At the very top of a display rack, an A7 title card stands lying, 105 mm wide and 74 mm high. It rests on a horizontal round steel bar, 5 mm thick and 95 mm long, whose centre is 2.5 mm above the top of the post. Your part keeps the card from falling off the bar. One goes on the front of the bar and an identical one on the back, so the card stands between them.

Shop staff slide the card in and out from the side. The load is the card and an occasional knock. Nothing may rise more than 120 mm above the post, because the rack must pass a doorway. At two a rack we need 20,000 a year.

The card needs support at its foot and higher up, with its face left clear. A U of wire, open end down, does both: the two legs hold the foot on the bar and the top run holds the card upright.

I make it 95 mm wide outside, as long as the bar. The 105 mm card then spans both legs and sticks out 5 mm at each side for the fingers. The top is 50 mm above the post, enough to back the card well past half its height. The front hoop does cross the card's face: its wire hides a 3.5 mm strip 5 mm in from each side, and another from 41.5 to 45 mm above the card's foot. The title must be printed clear of these.

The material is 3.5 mm S355 steel wire, CNC bent with two corners of 5.25 mm centre-line radius. The legs end level with the underside of the bar, so each crosses its full thickness for the resistance weld. With one on each side of the bar, the slot is 5 mm wide. It is powder coated after welding.

CAD program (CadQuery, mm):

```python
"""Sign hoop."""

import cadquery as cq

HEIGHT = 1930
WIRE = 3.5  # diameter
WIRE_BEND = 1.5 * WIRE
BASE_TOP = 185
POLE_LENGTH = 565
POLE_Z = [BASE_TOP + k * POLE_LENGTH for k in range(3)]
POLE_TOP = POLE_Z[-1] + POLE_LENGTH
SIGN_WIDTH = 95
HOOP_HEIGHT = HEIGHT - POLE_TOP
HOOP_LINE = [(x * (SIGN_WIDTH - WIRE) / 2, z * (HOOP_HEIGHT - WIRE / 2)) for x, z in ((-1, 0), (-1, 1), (1, 1), (1, 0))]

start, left, right, end = HOOP_LINE

path = (
    cq.Workplane("XZ")
    .moveTo(*start)
    .lineTo(left[0], left[1] - WIRE_BEND)
    .tangentArcPoint((WIRE_BEND, WIRE_BEND))
    .lineTo(right[0] - WIRE_BEND, right[1])
    .tangentArcPoint((WIRE_BEND, -WIRE_BEND))
    .lineTo(*end)
)

result = cq.Workplane("XY", origin=(start[0], 0, 0)).circle(WIRE / 2).sweep(path)
```
